- Joins a hand lever to its shaft on the outside of a gear shaper. Three levers use it.
- Datum: the hub's face toward the machine, which runs on a wave washer of 21 mm bore and 37 mm outside diameter.
- Shaft: 19.96 mm in diameter, ending 27 mm beyond the datum.
- Lever: a 13 mm rod with an M10 end 9.5 mm long. It carries a 32 mm ball, whose centre is 140 mm from the rod's shoulder on the longest lever.
- One hub sits outside another lever on the same axis. That lever's ball swings 165 mm from the axis, its centre 5.5 mm beyond this datum. The two balls must pass each other.
- Hand pull, assumed: 50 N at the ball.
- Oily hands and splashes of cutting oil.
- 120 a year.

The lever has to lean outward, or the balls collide. I seat its rod 26 mm from the axis and 16 mm above the datum, and tilt it 16°. The ball's centre then stands 16 + 140 × sin 16° = 54.6 mm out, 49 mm beyond the other ball's. Two 32 mm balls pass with 17 mm between them. At 7° the centres would be only 27.6 mm apart in height, and the balls would hit.

The rod screws into an M10 hole, and a 14 mm flat sunk into the round gives its shoulder a square seat. Its 8.5 mm core goes 13 mm deep from the flat, with full thread to 10 mm. A core only 10 mm deep, 0.5 mm more than the rod's end, would leave the tap no run-out, and the rod would bind before its shoulder seats. The 3 mm under the thread are two pitches, enough for a bottoming tap, and the drill's point stops 1 mm short of the bore.

The body is 56 mm in diameter and 32 mm long, with a 66 mm flange, 4 mm thick. The 20 mm bore is blind and 28 mm deep, 1 mm more than the shaft needs.

A 6 mm cross pin 14 mm from the datum carries the pull: 50 × 0.161 = 8 N m, or 400 N at each side of the shaft, 14 N/mm² in shear.

It is turned from C45, bored and drilled, and blackened.

CAD program (FreeCAD, mm):

```python
"""Lever hub."""

import math
import FreeCAD as App
import Part
from FreeCAD import Vector

PIN_FIT = 0.02
PIN_D = 6
LEVER_HUB_D = 56
LEVER_HUB_L = 27
LEVER_TILTS = (16, 7)  # degrees away from the machine, of this hub's lever and of the other lever on the same axis: their balls pass 17 apart
ROD_END = 9.5
CORE_D, CORE_L = 8.5, 13  # core of the M10 thread, from the flat: its last 3 are the tap's run-out
LEVER_PIN = 14


def turned(corners):
    """A body of revolution about z from corners (radius, z)."""
    points = [Vector(r, 0, z) for r, z in corners]
    face = Part.Face(Part.makePolygon(points + points[:1]))
    return face.revolve(Vector(0, 0, 0), Vector(0, 0, 1), 360)


def cross_hole(z):
    """Reamed pin hole across the hub, along y."""
    return Part.makeCylinder((PIN_D - PIN_FIT) / 2, 120, Vector(0, -60, z), Vector(0, 1, 0))


def lever_socket(at, out):
    length = 2 * ROD_END + 1
    rod = Part.makeCylinder(5, length, at - out * (length / 2), out)
    mouth = Part.makeCylinder(7, 10, at, out)
    core = Part.makeCylinder(CORE_D / 2, CORE_L, at - out * CORE_L, out)
    return rod.fuse(mouth).fuse(core)


def make_lever_hub():
    flange_r, hub_r = 66 / 2, LEVER_HUB_D / 2
    top = LEVER_HUB_L + 5
    lead = 2
    hub = turned([
        (0, 0),
        (flange_r - lead, 0),
        (flange_r, lead),
        (flange_r, 4),
        (hub_r, 4),
        (hub_r, top - lead),
        (hub_r - lead, top),
        (0, top),
    ])
    bore = Part.makeCylinder(20 / 2, LEVER_HUB_L + 1)
    tilt = math.radians(LEVER_TILTS[0])
    socket = lever_socket(Vector(26, 0, 16), Vector(math.cos(tilt), 0, math.sin(tilt)))
    return hub.cut(bore).cut(cross_hole(LEVER_PIN)).cut(socket).removeSplitter()


result = make_lever_hub()
Part.show(result)
```
